This lever takes the blow of a spring-driven striker and swings a switch's blades through a steel rod. It turns on a 12.7 mm journal, between a bridge's top face and a collar 3.6 mm above it. The striker, 7.9 mm across, moves 60° at 30 mm radius; it must run free for 39° and carry the lever through the other 21°. Meanwhile the 7.9 mm rod, which lies along the lever's middle direction, has to shift 21.9 mm sideways. Its centre is 23.2 to 26.4 mm below the bridge's top, reached through a window 52 to 65 mm from the axis. Each end has 3° of overrun. With a welded blade the striker pushes with 667 N and the rod resists with 333 N. The joints are greased; the yearly quantity is 3,000.

The lever has to turn a flat swing into a push on a rod below it. One laser-cut plate with its end bent down does this without a joint. It is 3.42 mm S355, bent at 6.5 mm inner radius and zinc plated.

The striker's curved slot is 8.54 mm wide and long enough for 39° of free run. Its ends then take the blow.

The fork stands 61 mm from the axis, where ±10.5° gives 61 × sin 10.5° = 11.1 mm each way, enough for the rod's 10.9 mm. Its slot is 9.8 mm wide, because a 3.42 mm plate tilted by 13.5° needs 9.0 mm to pass a 7.9 mm rod. The tips reach 3 mm beyond the rod's centre at its lowest.

The rod's force acts below the plate and twists its 25 mm neck with 333 N × 26.8 mm = 8.9 N·m. That is about 100 MPa in shear, half of what S355 yields at.

The part in FreeCAD (millimetres):

```python
"""Thrower, drawn upside down: its top lies on z = 0, and z points down to the fork's tips. The fork straddles the rod; the striker runs free in the curved slot before it carries the lever along."""

import FreeCAD as App
import Part
from FreeCAD import Vector
from math import cos, degrees, radians, sin, sqrt

G12 = 2.66
G10 = 3.42
S355_BEND = {G12: 4, G10: 6.5}  # inner radii by the gauge
PLAY = 0.2
JOURNAL_PLAY = 0.06
PIVOT_Z = 33
ROD = 7.938
BAIL_R = 32
BRIDGE_Z = 85.5
ROCK = 60
SWING = 21
STRIKER_R, FORK_R, FORK_W, FORK_SLOT, FORK_DEPTH = 30, 61, 25, 9.8, 33
BRIDGE_TOP, AXLE_D, AXLE_COLLAR, BUSH_L = BRIDGE_Z + G12, 10, 1.2, 8
THROWER_TOP = BRIDGE_TOP + G10
AXLE_STEPS = [(12.7, G10 + PLAY), (22.225, AXLE_COLLAR), (AXLE_D - JOURNAL_PLAY, BUSH_L + PLAY), (7, 0.95), (AXLE_D - JOURNAL_PLAY, 1.7)]


def both_leaves(corners):
    return [(-x, y) for x, y in reversed(corners)] + corners


def flange(a, b, t, height, radius):
    """A flange bent up to the right of the edge a-b of a plate on z = 0."""
    start, along = Vector(*a), Vector(*b) - Vector(*a)
    out = along.cross(Vector(0, 0, 1)).normalize()
    wall = radius + t

    def at(x, z):
        return start + out * x + Vector(0, 0, z)

    def bend(r):
        return Part.Arc(at(0, wall - r), at(r / sqrt(2), wall - r / sqrt(2)), at(r, wall)).toShape()

    section = Part.Wire([
        bend(wall),
        *Part.makePolygon([at(wall, wall), at(wall, height), at(radius, height), at(radius, wall)]).Edges,
        bend(radius),
        Part.makeLine(at(0, t), at(0, 0)),
    ])
    return Part.Face(section).extrude(along)


def arc_slot(r, middle, half_angle, width):
    def at(radius, angle):
        return Vector(radius * cos(radians(angle)), radius * sin(radians(angle)), 0)

    first, last = middle - half_angle, middle + half_angle
    inner, outer = r - width / 2, r + width / 2
    arcs = [
        Part.Arc(at(outer, first), at(outer, middle), at(outer, last)),
        Part.Arc(at(outer, last), at(r, last) + at(width / 2, last + 90), at(inner, last)),
        Part.Arc(at(inner, last), at(inner, middle), at(inner, first)),
        Part.Arc(at(inner, first), at(r, first) + at(width / 2, first - 90), at(outer, first)),
    ]
    return Part.Face(Part.Wire([arc.toShape() for arc in arcs]))


root, play = FORK_R - G10 / 2 - S355_BEND[G10], 0.3
outline = [Vector(x, y, 0) for x, y in both_leaves([(11, -14), (23, 24), (23, 36), (FORK_W / 2, 50), (FORK_W / 2, root)])]
thrower = Part.Face(Part.makePolygon(outline + outline[:1])).extrude(Vector(0, 0, G10))
corners = [e for e in thrower.Edges if e.BoundBox.ZLength > G10 / 2 and e.CenterOfMass.y < root - 1]
thrower = thrower.makeFillet(5, corners)

striker_slot = arc_slot(STRIKER_R, 90, (ROCK - SWING) / 2 - degrees(play / STRIKER_R), ROD + 2 * play)
thrower = thrower.cut(striker_slot.extrude(Vector(0, 0, G10)))
thrower = thrower.cut(Part.makeCylinder((AXLE_STEPS[0][0] + PLAY) / 2, G10))

thrower = thrower.fuse(flange((FORK_W / 2, root), (-FORK_W / 2, root), G10, FORK_DEPTH, S355_BEND[G10])).removeSplitter()

# The fork's slot, open at the tips
y, half = FORK_R - G10, FORK_SLOT / 2
slot_z, slot_top = THROWER_TOP - PIVOT_Z - BAIL_R - 1, FORK_DEPTH + half
left, right = Vector(-half, y, slot_z), Vector(half, y, slot_z)
fork_slot = Part.Wire([
    Part.Arc(left, Vector(0, y, slot_z - half), right).toShape(),
    *Part.makePolygon([right, Vector(half, y, slot_top), Vector(-half, y, slot_top), left]).Edges,
])
thrower = thrower.cut(Part.Face(fork_slot).extrude(Vector(0, 2 * G10, 0)))

result = thrower.removeSplitter()
Part.show(result)
```
